You're closing the top of a drone's centre wing, left half. Datum: centreline, leading edge, flat underside; millimetres aft, then up.

The outer surface is the same all along the span. Its corners and blends are (-5.1, 6.0) R4.5, (9.2, 18.9) R15, (27.8, 23.2) R150, (51.2, 25.8) R130, (107.4, 25.8) R460, (188.4, 17.3) R620 and (269.3, 0), cut off at 264. It meets the lower skin on the nose, 8.6 up, the right half at the centreline, and the panel joint 585 out. A fairing covers the middle 114.

The spar cap beneath ends 82 aft. The first rib's inner face is 45 out. A parachute well, 104 to 209 aft and 42 to each side (43.9 at its guides, 146.5 to 166.5 aft), comes up through the top, with servo leads just ahead of it. So do two posts of 10.6, at 56 and 222 aft, 12 out.

Stringers leave 20 mm bare, under 7 MPa of compression at 4 g. Keep it light; 40 a year.

The surface curves only one way, so a flat sheet can be laser-cut with all its openings and then bent hot over a form. I use 0.5 mm birch plywood. At about 0.15 m² it weighs some 54 g, and a 1 mm sheet would double that. Over 20 mm of bare width I estimate that it buckles at 9 MPa, above the 7 asked; a load test should confirm it.

One opening serves both the well and the leads. It runs from 84 to 209.5 aft, so it starts 2 behind the spar cap and clears the well's rear wall by 0.5. It reaches 44 out, which leaves the first rib its full bonding width. The well's guides have only 0.1 a side there; if they bind, sand the opening's edge beside them, within the 1 mm left before the rib. Its corners have R2.

Two 12 mm holes pass the posts with 0.7 all round. The seam with the right half lies under the fairing. Paint keeps the damp out, and the bonded faces are masked.

The model, in CadQuery:

```python
"""Centre left skin. The upper skin's halves meet under the fairing.
x runs forward from the leading edge, so places aft of it are negative; y runs left from the centreline, z up from the flat underside."""

import cadquery as cq

GLUE = 0.05
SKIN = 0.5
PLY = 3
NOSE_R = 4.5  # of every leading edge, round its dowel
JOINT_Y = 585
ROOT_CHORD = 264
WING_FOIL = [(1, 0, 0), (0.105, 0, 100), (0, 0.022, NOSE_R), (0.052, 0.069, 15),
             (0.12, 0.0845, 150), (0.205, 0.094, 130), (0.41, 0.094, 460), (0.705, 0.063, 620)]  # aft, up (in chords), blend radius
FOIL_NOSE, FOIL_TAIL = 5.1, 5.3  # the foil's sharp corners lie this far beyond the two edges
SPAR_X = -72
CENTRE_CAP = (20, 1.5)
CENTRE_RIB_YS = (46.5, 176.5, 306.5, 436.5)
WING_BOLT_XS = (-56, -222)
WING_BOLT_Y = 12
WELL_XS = (-104, -209)
BAY_W = 2 * CENTRE_RIB_YS[0] - PLY

length = ROOT_CHORD + FOIL_NOSE + FOIL_TAIL
corners = [(FOIL_NOSE - aft * length, up * length) for aft, up, radius in WING_FOIL]


def wing_foil(inset=0):
    """The foil's sharp-cornered outline at the joint, shrunk by inset."""
    outline = cq.Workplane("XZ", origin=(0, JOINT_Y, 0)).polyline(corners).close()
    return outline.offset2D(-inset, "intersection") if inset else outline


def centre_form(inset=0):
    """The left half of the centre panel's body, with its long edges blended, and shrunk by inset."""
    form = wing_foil(inset).extrude(JOINT_Y - GLUE / 2)
    for (x, z), (aft, up, radius) in zip(corners, WING_FOIL):
        if radius:
            middle = (x, (JOINT_Y + GLUE / 2) / 2, z)
            form = form.edges(cq.selectors.NearestToPointSelector(middle)).fillet(radius - inset)
    return form


# the lower and the upper skin meet along the leading edge
nose = wing_foil(NOSE_R).vertices(">X").val().Center()
skins = (
    centre_form()
    .cut(centre_form(SKIN))
    .cut(cq.Workplane(origin=(-ROOT_CHORD - 10, 0, 0)).box(20, 3 * JOINT_Y, 100))
    .cut(cq.Workplane(origin=(nose.x, 0, nose.z)).box(4 * NOSE_R, 3 * JOINT_Y, 0.02))
)
skin = cq.Workplane(obj=skins.solids(">Z").val())

front, rear = SPAR_X - CENTRE_CAP[0] / 2 - 2, WELL_XS[1] - 0.5  # the parachute's well
well = (
    cq.Workplane(origin=((front + rear) / 2, 0, 0))
    .box(front - rear, BAY_W - 2, 100)
    .edges("|Z")
    .fillet(2)
)
bolts = (
    cq.Workplane("XY")
    .pushPoints([(x, WING_BOLT_Y) for x in WING_BOLT_XS])
    .circle(12 / 2)
    .extrude(50)
)

result = skin.cut(well).cut(bolts)
```
